A robot vacuum docks at this face, the front and sides of a mains-powered station up to 90 mm above the floor. From the midplane, the room's floor and the front face, it holds two sprung 7 mm charging contacts at x ±54, z 69, whose tips stand 15 mm proud and retreat by 3; a circuit board 11 mm behind the face, guiding their tails, on 2.2 mm screws at x ±38, z 69; a rubber suction lip with a neck of 51 by 29 mm at z 31; and 2.9 mm screws from below at x ±46, 10 mm back, z 7.5. Infrared emitters on the board, at x 0 and ±15, z 64, must give left, middle and right beams that receivers on the robot at x ±18 can tell apart, a status lamp must show through the face on the midplane at z 83, and the rear housing meets the sides, at x ±92, on a seam from 125 mm back at the foot to 53 at the top; 100,000 a year.

The piece is a curved skin with everything on its back, so I mould it and draw it off toward the front. Flame-retardant ABS suits a mains housing; the wall is 2.3 mm.

The board guides each contact's tail, so the front guide should lie far from it. A hollow boss brings it 8 mm forward of the face, as a 7.3 mm bore in a 2 mm end wall. Two posts behind the face carry the board, which backs the contacts' springs.

For the beacon, one window recess covers three openings. The middle beam leaves through a 1.2 mm slit; the outer ones have openings 7 mm wide that start at x 15, just inside the receivers. Two walls run back to 0.4 mm from the board, so that light from one emitter can't leave by its neighbour's opening.

The front corners have a 22 mm radius. The screw holes run upright, across the draw, and need a slide from below. Their lugs are 6 mm wide and 8 high on a 2.3 mm skin. Solid, they would be 2.6 times as thick as the skin, where a rib should stay under some 0.6 of it, and would leave sink marks on the front. So each lug has a pocket from the skin to 4.7 mm behind it, open below and above, which the same slide forms. It narrows upward from 3.6 mm to 3.4, so that the slide lets go, and two webs of 1.2 to 1.3 mm carry the screw's boss.

The model, in CadQuery:

```python
"""Base. x counts from the midplane and z from the room's floor; y grows toward the rear, and the front face lies at y 155."""

import math
import cadquery as cq

WALL = 2
DRAFT = 0.6
GATE_SINK = 0.7  # room for a gate's scar beside a face that runs
BIG, SMALL = 2.9, 2.2  # thread-forming screws
PILOT = 0.82  # pilot hole as a share of the screw
SIDES = (1, -1)
PORT_Z, PORT = 31, (18, 8)  # emptying port: height, half width and half height
FACE_Y = 155
STATION_X = 95
FEET_Z = 2
BASE_Z = 90
CORNER_R = 22
CHEEK_Y = 208
CREASE_Y = 280
SKIN = 2.3
STUD_X = 54
STUD_Z = 69
STUD_BOSS_Y = 147
DOCK_BOARD_Y = 166
DOCK_SCREW_X = 38
BEAM_X, BEAM_Z, BEAM_SLIT, BEAM_W = 15, 64, 1.2, 7  # the outer beams end at BEAM_X, just inside the robot's rear receivers; slit of the middle one; width of the outer openings
BEACON, BEACON_T = (-25, 25, BEAM_Z - 3.5, BEAM_Z + 5.5), 1.2  # their window
BEACON_GATE = (11, BEAM_Z + 1)  # on the window's back, between two beams
BASE_SCREWS, BASE_SEAT_Z = [(s * 46, 165) for s in SIDES], 7.5  # from below
FAR = 400


def both(half):
    """The left half of an outline, with its mirror image."""
    return [*half, *[(-x, y) for x, y in half[::-1]]]


def lean(height, angle=DRAFT):
    return abs(height) * math.tan(math.radians(angle))


def rounded(width, height, r):
    return cq.Sketch().rect(width, height).vertices().fillet(r)


def front(y, x=0, z=0):
    """A workplane seen from the front; negative extrusions run toward the rear."""
    return cq.Workplane("XZ", origin=(x, y, z))


def base_plan(inset=0.0, back=CREASE_Y):
    x = STATION_X - 3.3 - inset
    points = both([(x - 12 + inset / 4, FACE_Y + inset), (x, CHEEK_Y - 4), (x + lean(back - CHEEK_Y), back)])
    return cq.Sketch().polygon([*points, points[0]]).vertices("<Y").fillet(CORNER_R - inset)


def base_side():
    """The base's corners as seen from the side."""
    return [(FACE_Y - 1, FEET_Z), (CREASE_Y - 2, FEET_Z + lean(CREASE_Y - FACE_Y)), (CHEEK_Y - 0.3, BASE_Z - 0.9), (FACE_Y - 1, BASE_Z - 0.3)]


floor = cq.Workplane("XY", origin=(0, 0, FEET_Z))
base = floor.placeSketch(base_plan()).extrude(BASE_Z - FEET_Z)
base = base.cut(floor.placeSketch(base_plan(SKIN, FAR)).extrude(BASE_Z - FEET_Z))
base = base.intersect(cq.Workplane("YZ").polyline(base_side()).close().extrude(FAR, both=True))
inside = FACE_Y + SKIN

for s in SIDES:
    x, z = s * STUD_X, STUD_Z + 0.5
    base = base.union(front(FACE_Y + 1, x, z).placeSketch(rounded(18, 21, 6)).extrude(FACE_Y + 1 - STUD_BOSS_Y, taper=2))
    base = base.cut(front(inside, x, z).placeSketch(rounded(14, 17, 4)).extrude(inside - STUD_BOSS_Y - WALL, taper=2))
    base = base.cut(front(STUD_BOSS_Y, x, STUD_Z).circle(7.3 / 2).extrude(STUD_BOSS_Y - inside))

# Bosses with pilot holes for thread-forming screws
dock_screws = [(s * DOCK_SCREW_X, STUD_Z) for s in SIDES]
post = DOCK_BOARD_Y - inside
base = base.union(
    front(inside - 0.5).pushPoints(dock_screws).circle(SMALL + lean(post)).extrude(-(post + 0.5), taper=DRAFT)
)
base = base.cut(
    front(DOCK_BOARD_Y).pushPoints(dock_screws).circle(PILOT * SMALL / 2).extrude(post + 0.5, taper=DRAFT)
)

for x, y in BASE_SCREWS:
    drop = lean(y - 3 - inside)
    base = base.union(
        front(inside, x, BASE_SEAT_Z + (8 - drop) / 2).rect(6, 8 + drop).extrude(inside - y - 3, taper=DRAFT)
    )
    # leaves two thin webs, against sink marks on the front; the slide just clears the skin
    y0, y1 = inside + 0.05, y - 3
    base = base.cut(
        cq.Workplane("XY", origin=(x, (y0 + y1) / 2, BASE_SEAT_Z - 1)).rect(3.6, y1 - y0).extrude(10, taper=DRAFT)
    )
base = base.cut(
    cq.Workplane("XY", origin=(0, 0, BASE_SEAT_Z - 1)).pushPoints(BASE_SCREWS).circle(PILOT * BIG / 2).extrude(10)
)

port = rounded(2 * (PORT[0] + 7.5), 2 * (PORT[1] + 6.5), 4.5)
base = base.cut(front(FACE_Y, 0, PORT_Z).placeSketch(port).extrude(-SKIN))
base = base.cut(front(FACE_Y, 0, 83).slot2D(9.4, 1.4).extrude(-SKIN))  # status lamp

# Beacon: three openings behind one window, with a wall between each two beams
x0, x1, z0, z1 = BEACON
width, height, middle = x1 - x0, z1 - z0, (z0 + z1) / 2
base = base.union(front(inside, 0, middle).placeSketch(rounded(width + 4, height + 4, 4)).extrude(-0.8))
base = base.union(
    front(inside, 0, middle + 0.5)
    .pushPoints([(s * BEAM_X / 2, 0) for s in SIDES])
    .rect(1.4, height)
    .extrude(inside - DOCK_BOARD_Y + 0.4, taper=DRAFT)
)
base = base.cut(front(FACE_Y, 0, middle).placeSketch(rounded(width, height, 2)).extrude(-BEACON_T))
base = base.cut(front(FACE_Y).pushPoints([BEACON_GATE]).circle(1.5).extrude(-(BEACON_T + GATE_SINK)))
base = base.cut(front(FACE_Y, 0, middle).rect(BEAM_SLIT, height - 3).extrude(-(SKIN + 1)))
base = base.cut(
    front(FACE_Y, 0, middle)
    .pushPoints([(s * (BEAM_X + BEAM_W / 2), 0) for s in SIDES])
    .rect(BEAM_W, height - 3)
    .extrude(-(SKIN + 1))
)

result = base
```
